The type label of each cassette stage, 28 × 16 mm and self-adhesive, needs a raised, flat carrier on the outside of the cradle's end, where the operator reads it.

The end face has two M3 threads, 6 mm deep, at X 3, Z 32 and X 38, Z 40, measured from the cradle's middle and its bottom line. The label should lie between the two screws and cover neither, so that the carrier comes off without spoiling it.

Neighbours on the same face: another label ends at X −4, rail screw heads begin at X 43.5, a thumb screw's head and a long label reach up to Z 21, and a second thumb screw's head comes down to Z 51.

There is no load beyond wiping with clean-room cloths. Build rate: 80 a year.

A flat plate is enough. I laser-cut it from 3 mm 6061, countersink it and anodise it black, so the white label stands out.

It runs from X −2 to 43 and Z 23 to 45, 45 × 22 mm, which stays clear of the labels and screw heads around it. The corners have a 1.5 mm radius, so a cloth does not catch.

The thickness comes from the screws. An M3 countersink is 1.7 mm deep, which leaves 1.3 mm of straight hole, and the heads lie flush.

The heads are 6.7 mm wide and sit 35 mm apart across the plate. Between them remain 35 − 6.7 = 28.3 mm, just enough for the 28 mm label. It must be stuck on with care, as there is only 0.14 mm to spare at each side.

CAD program (CadQuery, mm):

```python
"""Tag plate, drawn lying on its back: X is the end face's X, Y is the end face's Z, and the thickness runs along Z."""

import cadquery as cq

CLEAR = {2.5: 2.9, 3: 3.4, 4: 4.5, 5: 5.5, 6: 6.6}
SUNK_HEAD = 2.24
TAG_X, TAG_Z, TAG_T, TAG_SCREWS = (-2, 43), (23, 45), 3, [(3, 32), (38, 40)]


plate = (
    cq.Workplane("XY")
    .center(sum(TAG_X) / 2, sum(TAG_Z) / 2)
    .rect(TAG_X[1] - TAG_X[0], TAG_Z[1] - TAG_Z[0])
    .extrude(TAG_T)
    .edges("|Z")
    .fillet(1.5)
    .faces(">Z")
    .workplane(origin=(0, 0, TAG_T))
    .pushPoints(TAG_SCREWS)
    .cskHole(CLEAR[3], SUNK_HEAD * 3, 90)
)

result = plate
```
